Design the body that joins three rollers of a van door to the arm that they carry. Measure from the vertical swivel axis, and heights from the load axle's centre line, 13 mm above the rail's floor. A 6 mm pin on the swivel axis ties the body together above and below a 12.6 mm spacer, centred on that line; the arm's nose, 13 mm in radius and 5 mm thick, turns round the spacer.

The load axle points away from the swivel axis and has an 8 mm tenon behind a cone from 10 mm; its 26 mm roller, 9 mm wide, is centred at 35 mm. Two upright guide pins with 7 mm tenons stand 35.5 mm out and 23.5 mm to each side, with their shoulders 7 mm up. The rail's wall hangs down to 9.5 mm above the axle line from 22.5 mm out. Loads are 300 N up on the load roller or 150 N sideways on a guide roller, 8 mm above its shoulder. Road salt; 50,000 a year.

One 4 mm plate of S355MC folded into a U does the whole job without a weld. Its two legs hold the swivel pin at both ends, so the 300 × 35 = 10,500 Nmm of tilt becomes a pair of forces instead of prying in one hole. The web between them takes the axle, and at its hole sees about 72 MPa.

The lower leg is a round tab 22.5 mm wide. The upper leg widens and forks into two prongs for the guide pins. They step down 3.5 mm, because the leg's top at 10.5 mm would foul the rail's wall.

The U is folded 13 mm wide, so the spacer slips in and the pin closes the last 0.4 mm. Each leg can leave the die 0.25 mm off, though, and a U of 13 − 2 × 0.25 = 12.5 mm would jam on the spacer, so every U must pass a 12.7 mm gauge before plating. A progressive die makes it: folds have a 3.2 mm inside radius, and the slots beside the tab are 4.5 mm wide, more than the plate, with round ends past the folds. Holes are drilled after folding to hold their places, then the piece is zinc plated.

CAD program (FreeCAD, mm):

```python
"""Carriage. Its origin is on the swivel axis at the height of the load axle's centre line; +z is down in the van, and the rollers lie toward -x."""

from math import radians, sin, tan
import FreeCAD as App
import Part
from FreeCAD import Vector

PLATE_T, FOLD_R = 4, 3.2
GAP = 13  # between the legs of the U: the pivot's rivet stays 2 above the rail's floor
LEG_OUT = GAP / 2 + PLATE_T
WEB_IN = 17
WEB_OUT = WEB_IN + PLATE_T
FOLD_AT = WEB_IN - FOLD_R
TAB_W, LEG_END = 22.5, 9.5
REACH, GUIDE_PITCH, PRONG_W = 35.5, 47, 15.5
FORK_OUT, FORK_IN = (GUIDE_PITCH + PRONG_W) / 2, (GUIDE_PITCH - PRONG_W) / 2
FLANK_ANGLE, SHOULDER_R = 60, 11
APEX = LEG_END / sin(radians(FLANK_ANGLE))
SHOULDER = APEX - FORK_OUT / tan(radians(FLANK_ANGLE))
SLOT_W = FORK_IN - TAB_W / 2
PRONG_STEP, PRONG_ANGLE = 3.5, 22
PRONG_BACK = PRONG_STEP - LEG_OUT
PIVOT_HOLE = 6
PIVOT_SINK = 8
AXLE_D = 10  # mouth of the cone that seats the load axle
AXLE_TENON = 8
GUIDE_TENON = 7
ROOT_R = 0.3


def outline(corners):
    """A plate's face from its corners (x, y, radius)."""
    points = [Vector(x, y, 0) for x, y, _ in corners]
    edges, ends = [], []
    for i, (_, _, radius) in enumerate(corners):
        corner = points[i]
        back = (points[i - 1] - corner).normalize()
        ahead = (points[(i + 1) % len(points)] - corner).normalize()
        half = back.getAngle(ahead) / 2
        start = corner + back * (radius / tan(half))
        end = corner + ahead * (radius / tan(half))
        if radius:
            middle = corner + (back + ahead).normalize() * (radius / sin(half) - radius)
            edges.append(Part.Arc(start, middle, end).toShape())
        ends.append((start, end))
    for i, (start, _) in enumerate(ends):
        previous = ends[i - 1][1]
        if previous.distanceToPoint(start) > 1e-6:  # adjoining arcs need no line
            edges.append(Part.LineSegment(previous, start).toShape())
    return Part.Face(Part.Wire(Part.sortEdges(edges)[0]))


def step_section(start, height, angle, radius, thickness, length=150):
    """A plate seen from its edge: it lies on y = 0 up to x = start, and then steps up."""
    outer, half = radius + thickness, tan(radians(angle / 2))
    run = height / tan(radians(angle))
    under, over = start + outer * half, start + radius * half
    return outline([
        (-length, 0, 0), (under, 0, outer), (under + run, height, radius), (length, height, 0),
        (length, height + thickness, 0), (over + run, height + thickness, outer),
        (over, thickness, radius), (-length, thickness, 0)])


def extrude_section(section, width, z=0):
    """A section stood upright, its x toward -x and its y toward +z, and extruded to a width centred on y = 0."""
    solid = section.extrude(Vector(0, 0, width))
    upright = App.Rotation(Vector(-1, 0, 0), Vector(0, 0, 1), Vector(0, 1, 0), "ZXY")
    solid.Placement = App.Placement(Vector(0, -width / 2, z), upright)
    return solid


def rivet_hole(position, direction, diameter, mouth):
    """The cutter of a through hole with a 90 degree countersink at position."""
    bore = Part.makeCylinder(diameter / 2, 3 * LEG_OUT, position, direction)
    sink = Part.makeCone(mouth / 2, diameter / 2, (mouth - diameter) / 2, position, direction)
    return bore.fuse(sink)


# far leg with its two stepped prongs
leg = outline([
    (-FOLD_AT, -FORK_OUT, 0), (SHOULDER, -FORK_OUT, SHOULDER_R), (APEX, 0, LEG_END),
    (SHOULDER, FORK_OUT, SHOULDER_R), (-FOLD_AT, FORK_OUT, 0)]).extrude(Vector(0, 0, -GAP))
for y in (FORK_IN - SLOT_W / 2, SLOT_W / 2 - FORK_IN):
    leg = leg.cut(Part.makeCylinder(SLOT_W / 2, GAP, Vector(-FOLD_AT, y, -GAP)))
prongs = []
for y in (GUIDE_PITCH / 2, -GUIDE_PITCH / 2):
    prongs.append(Part.makeBox(REACH - FOLD_AT, PRONG_W, GAP, Vector(-REACH, y - PRONG_W / 2, -GAP)))
    prongs.append(Part.makeCylinder(PRONG_W / 2, GAP, Vector(-REACH, y, -GAP)))
step = extrude_section(
    step_section(FOLD_AT, PRONG_STEP, PRONG_ANGLE, FOLD_R, PLATE_T), 2 * GUIDE_PITCH, -LEG_OUT)
leg = leg.multiFuse(prongs).removeSplitter().common(step)

# web
web = extrude_section(outline([
    (FOLD_AT, -LEG_OUT, 0), (WEB_OUT, -LEG_OUT, FOLD_R + PLATE_T),
    (WEB_OUT, LEG_OUT, FOLD_R + PLATE_T), (FOLD_AT, LEG_OUT, 0),
    (FOLD_AT, GAP / 2, 0), (WEB_IN, GAP / 2, FOLD_R),
    (WEB_IN, -GAP / 2, FOLD_R), (FOLD_AT, -GAP / 2, 0)]), TAB_W)

# tab
tab = Part.makeBox(
    FOLD_AT + LEG_END - TAB_W / 2, TAB_W, PLATE_T, Vector(-FOLD_AT, -TAB_W / 2, GAP / 2))
tab = tab.fuse(Part.makeCylinder(TAB_W / 2, PLATE_T, Vector(LEG_END - TAB_W / 2, 0, GAP / 2)))

carriage = leg.fuse(web).fuse(tab).removeSplitter()

# rivet holes
carriage = carriage.cut(rivet_hole(Vector(0, 0, LEG_OUT), Vector(0, 0, -1), PIVOT_HOLE, PIVOT_SINK))
carriage = carriage.cut(rivet_hole(Vector(-WEB_OUT, 0, 0), Vector(1, 0, 0), AXLE_TENON, AXLE_D))
for y in (-GUIDE_PITCH / 2, GUIDE_PITCH / 2):
    carriage = carriage.cut(rivet_hole(
        Vector(-REACH, y, PRONG_BACK), Vector(0, 0, 1), GUIDE_TENON, GUIDE_TENON + 2 * ROOT_R))

result = carriage.removeSplitter()
Part.show(result)
```
